One leg on each side carries a 6.3 kg drone. This fitting joins a leg to the body and steadies the battery tray. Datum: the body plate's underside, on the aircraft's cross centreline; v is outward from the middle.

- Plate, 2 mm: four 3.2 mm holes at v = 54 and 76, 14 mm fore and aft.
- On the left side the battery inlet's holder hangs under the plate, from 19 mm aft, at v = 49 to 71.
- Leg: a 16 mm thin-walled tube leaning out 17 degrees. Its axis meets the datum plane at v = 63, and its top ends 11.5 mm short of that, measured along the axis. A slot across the end, 3 mm wide and 8 mm deep, must square the skid to the body.
- Tray, 2 mm: underside 92 mm down, edge at v = 60, with M3 threads at v = 55, 10 mm fore and aft.
- Keep outside v = 45, for the battery.
- A landing on the skid's end puts 31 N a g on the leg's foot, 150 mm fore or aft.
- The leg must come out for service.
- 240 a year.

A sloping socket, a level flange and a foot 92 mm below it don't come out of a simple mould, and 240 a year wouldn't pay for a complex one. I print it in PA12.

The tube is held at two places far apart, so the landing moment becomes a pair of modest forces. Below is a slit sleeve, 20 mm outside, closed by an M2.5 pinch screw. At the top is a cap with a 2.7 mm key for the tube's slot. Between them the tube lies bare in an open cradle, which saves nylon. The cradle is 2.35 mm thick behind the middle of the tube and widens from about 18 to 25 mm toward the flange, as the moment grows. I estimate 12 MPa a g there, to be tested.

The flange is 37 x 30 x 5.5 mm, with pockets that keep the lock nuts from turning. A 5 mm web with two windows runs down to a 6 mm foot under the tray, so the tray also braces the leg.

The model, in build123d:

```python
"""Leg mount. Its origin is where the leg's axis meets the datum plane, at v = 63; Y is outward and Z up.

ARM_Z, WEB_EDGE and the other heights count from the ground, and places along the leg from the skid's axis.
"""

import math
from build123d import *

ARM_Z = 320
M3_CLEAR = 3.2
M25_CLEAR = 2.7
LOCK_NUT = {2.5: (5, 2, 2.75), 3: (5.5, 2.4, 4)}  # ISO 10511: flats, hexagon's height, height
PLATE_T = 2
PLATE_GAP = 28
CORNER_R = 3
BOTTOM_Z = ARM_Z - PLATE_GAP / 2 - PLATE_T  # the body plate's underside, the datum plane
TRAY_POST = 90
TRAY_Z = BOTTOM_Z - TRAY_POST - PLATE_T
LEAD_IN = 0.5
FOAM_D = 19
SKID_V = 153
SKID_Z = FOAM_D / 2
LEG_D, LEG_L, LEG_FROM, SPLAY = 16, 290, 6.5, 17
PRINT_PLAY = 0.3
SOCKET_D, SOCKET_FROM, SOCKET_SLIT, SOCKET_SLIT_L = 20, 191, 2.4, 17
CRADLE_FROM, CRADLE_TO, CRADLE_BACK = 216, 288, 4  # between sleeve and cap the tube lies bare, in a cradle
CRADLE_W, CRADLE_T, CRADLE_BEVEL = (18, 25), 6.5, 4.5  # its back widens toward the flange, as the moment of a heel landing grows: 12 MPa a g
KEY_SLOT, KEY_SLOT_L = 3, 8  # squares the skid to the body
LEG_TOP_V = SKID_V - (BOTTOM_Z - SKID_Z) * math.tan(math.radians(SPLAY))
LEG_FLANGE, LEG_FLANGE_T, LEG_FLANGE_V = (37, 30), 5.5, 65
LEG_SCREWS, LEG_NUT_SEAT = (28, 22), 3.5
WEB_T = 5
WEB_EDGE = ((50, 301), (56, 280), (58.5, 255), (57.5, 232), (61, 215))  # v, z of the web's free edge
WEB_WINDOWS = (((63, 264), (63, 245), (74, 231)), ((64, 234), (66, 217), (78, 216)))
FOOT_W, FOOT_T, FOOT_FROM, FOOT_TO = 29, 6, 51, 64
FOOT_SCREW_AT = (10, 55)
PINCH_AT, PINCH_OUT, PINCH_D, PINCH_W, PINCH_POCKET = 196, 12, 8, 8.5, 2
ON_Z = (Align.CENTER, Align.CENTER, Align.MIN)
UNDER_Z = (Align.CENTER, Align.CENTER, Align.MAX)


def outline(plane, *points):
    with BuildSketch(plane) as sketch:
        Polygon(*points, align=None)
    return sketch.sketch


def mirrored(*points):
    """Each point in all four quarters."""
    return sorted({(su * u, sv * v) for u, v in points for su in (1, -1) for sv in (1, -1)})


def corners(size):
    return mirrored((size[0] / 2, size[1] / 2))


LEG_HOLES = mirrored(*[(u, LEG_FLANGE_V + v) for u, v in corners(LEG_SCREWS)])
FOOT_HOLES = mirrored(FOOT_SCREW_AT)
LEG = Pos(0, SKID_V, SKID_Z) * Rot(SPLAY, 0, 0)
MOUNT = Pos(0, LEG_TOP_V, BOTTOM_Z)  # the leg mount's origin in the body
PINCH_NUT = Plane((-PINCH_W / 2, -PINCH_OUT, PINCH_AT), x_dir=(0, 0, 1), z_dir=(-1, 0, 0)).location


def cradle_section(width):
    side, back = width / 2, -CRADLE_BACK - CRADLE_T
    half = [(side, -CRADLE_BACK), (side, back + CRADLE_BEVEL), (side - CRADLE_BEVEL, back)]
    return outline(Plane.XY, *half[::-1], *[(-x, y) for x, y in half])


body = MOUNT.inverse()
leg, side = Plane(body * LEG), Plane(body * Plane.YZ.location)
foot_z, knee_at, top = TRAY_Z - FOOT_T, SOCKET_FROM + SOCKET_SLIT_L + 6, LEG_FROM + LEG_L
knee = (LEG * Pos(0, 0, knee_at)).position
with BuildPart() as mount:
    with Locations(leg.offset(SOCKET_FROM)):
        Cylinder(SOCKET_D / 2, LEG_L / 2, align=ON_Z)
    loft([leg.offset(at) * cradle_section(width) for at, width in zip((knee_at, top + SOCKET_D / 2), CRADLE_W)])
    split(bisect_by=Plane.XY, keep=Keep.BOTTOM)
    with BuildSketch():
        with Locations((0, LEG_FLANGE_V - LEG_TOP_V)):
            RectangleRounded(*LEG_FLANGE, CORNER_R)
    extrude(amount=-LEG_FLANGE_T)
    with BuildSketch(side) as web:
        with BuildLine():
            Spline(*WEB_EDGE)
            Polyline(WEB_EDGE[-1], (WEB_EDGE[-1][0], TRAY_Z), (FOOT_FROM, TRAY_Z), (FOOT_FROM, foot_z), (FOOT_TO, foot_z - 2), (knee.Y, knee.Z), (LEG_TOP_V, WEB_EDGE[0][1]), WEB_EDGE[0])
        make_face()
        for window in WEB_WINDOWS:
            with BuildSketch(mode=Mode.SUBTRACT) as opening:
                Polygon(*window, align=None)
                fillet(opening.vertices(), 1.2)
    extrude(amount=WEB_T / 2, both=True)
    with BuildSketch(Plane(body * Pos(0, (FOOT_FROM + FOOT_TO) / 2, foot_z))):  # the foot under the battery tray
        RectangleRounded(FOOT_W, FOOT_TO - FOOT_FROM, CORNER_R)
    extrude(amount=FOOT_T)
    with BuildSketch(Plane(leg.location * Plane.YZ.offset(PINCH_W / 2).location)):  # the pinch lug
        with Locations((-PINCH_OUT / 2 - PINCH_D / 4, PINCH_AT)):
            SlotOverall(PINCH_OUT + PINCH_D / 2, PINCH_D)
    extrude(amount=-PINCH_W - PINCH_POCKET)
    with BuildSketch(Plane(leg.location * PINCH_NUT)):  # holds the nut from turning
        RegularPolygon((LOCK_NUT[2.5][0] + PRINT_PLAY) / 2, 6, major_radius=False)
    extrude(amount=SOCKET_D, mode=Mode.SUBTRACT)
    with Locations(leg):
        bore = (LEG_D + PRINT_PLAY) / 2
        with Locations((0, 0, top)):
            Cylinder(bore, LEG_L / 2, align=UNDER_Z, mode=Mode.SUBTRACT)
            Cylinder(bore - 2, LEG_D, align=ON_Z, mode=Mode.SUBTRACT)  # powder leaves here
        with Locations((0, 0, SOCKET_FROM)):
            Cone(bore + LEAD_IN, bore, 2 * LEAD_IN, align=ON_Z, mode=Mode.SUBTRACT)
            Box(SOCKET_SLIT, SOCKET_D, SOCKET_SLIT_L, align=(Align.CENTER, Align.MAX, Align.MIN), mode=Mode.SUBTRACT)
        with Locations((0, -PINCH_OUT, PINCH_AT)):
            Cylinder(M25_CLEAR / 2, PINCH_W, rotation=(0, 90, 0), mode=Mode.SUBTRACT)
    with BuildSketch(Plane(leg.location * Plane.YZ.location)):  # open outward, between sleeve and cap
        with Locations((-CRADLE_BACK, CRADLE_FROM)):
            RectangleRounded(SOCKET_D, CRADLE_TO - CRADLE_FROM, CORNER_R, align=Align.MIN)
    extrude(amount=SOCKET_D, both=True, mode=Mode.SUBTRACT)
    with BuildSketch(Plane(leg.location * Plane.XZ.location)):  # the key, across the cap
        with Locations((0, top - KEY_SLOT_L + LEAD_IN)):
            RectangleRounded(KEY_SLOT - PRINT_PLAY, KEY_SLOT_L + 2, 1.3, align=(Align.CENTER, Align.MIN))
    extrude(amount=bore + 1, both=True)
    screws = [(u, v - LEG_TOP_V) for u, v in LEG_HOLES if v > 0]
    with Locations(*screws):
        Cylinder(M3_CLEAR / 2, LEG_FLANGE_T, align=UNDER_Z, mode=Mode.SUBTRACT)
    with BuildSketch(Plane.XY.offset(-LEG_NUT_SEAT)):  # pockets hold the nuts from turning
        with Locations(*screws):
            RegularPolygon((LOCK_NUT[3][0] + PRINT_PLAY) / 2, 6, major_radius=False)
    extrude(amount=-LOCK_NUT[3][2], mode=Mode.SUBTRACT)
    with Locations(*[body * Pos(u, v, foot_z) for u, v in FOOT_HOLES if v > 0]):
        Cylinder(M3_CLEAR / 2, FOOT_T, align=ON_Z, mode=Mode.SUBTRACT)

result = mount.part
```
